An M5 button-head screw, its head 9.5 mm across and 2.75 mm high, has to pull a slotted post against a 2.3 mm thick frame wall. The only hole there is 12.7 mm across, so the head would fall through and the post could wander; this part closes that gap and puts the screw on the hole's axis. The screw is tightened to about 3 kN. At some places part and screw head sit together in a deck hole 17 mm across and 5 mm deep, and nothing may stand above the deck. Eighteen a year are needed, for a small vehicle that is used indoors near water.

The part is round, small and clamped, so it is turned from 6061-T6 bar in one setting.

A 12.6 mm spigot centres it in the 12.7 mm hole. The spigot is 2 mm long, shorter than the 2.3 mm wall, so it never touches the post and the flange always bears. Its end is broken by 0.3 mm to find the hole.

The flange is 16 mm across, which leaves 0.5 mm all round in the deck's hole. It is 1.5 mm thick: with the screw's head the stack is 4.25 mm, under the deck's 5 mm. At 3 kN the flange shears at 3,000 / (π x 12.6 x 1.5) = 51 MPa, well within this alloy.

The screw passes through a 5.5 mm hole.

The model, in build123d:

```python
"""Post bush. Centres a post's screw in a channel's large hole."""

from build123d import *

UP = (Align.CENTER, Align.CENTER, Align.MIN)
DOWN = (Align.CENTER, Align.CENTER, Align.MAX)
CLEAR = {2.5: 2.9, 3: 3.4, 4: 4.5, 5: 5.5}  # clearance holes by thread
LEAD_IN, EDGE = 0.5, 0.3
BIG_D = 12.7
SPIGOT_D, SPIGOT_LEN = BIG_D - 0.1, 2  # centres a piece in a large hole
POST_BUSH_D, POST_BUSH_T = 16, 1.5


def break_circles(part, diameter, size=LEAD_IN, at=None):
    """Chamfers the round edges of one diameter, or only those at the heights given."""
    edges = [e for e in part.edges().filter_by(GeomType.CIRCLE) if abs(2 * e.radius - diameter) < 1e-3]
    chamfer([e for e in edges if at is None or any(abs(e.arc_center.Z - z) < 1e-3 for z in at)], size)


with BuildPart() as part:
    Cylinder(POST_BUSH_D / 2, POST_BUSH_T, align=UP)
    Cylinder(SPIGOT_D / 2, SPIGOT_LEN, align=DOWN)
    break_circles(part, SPIGOT_D, EDGE, [-SPIGOT_LEN])
    Hole(CLEAR[5] / 2)

result = part.part
```
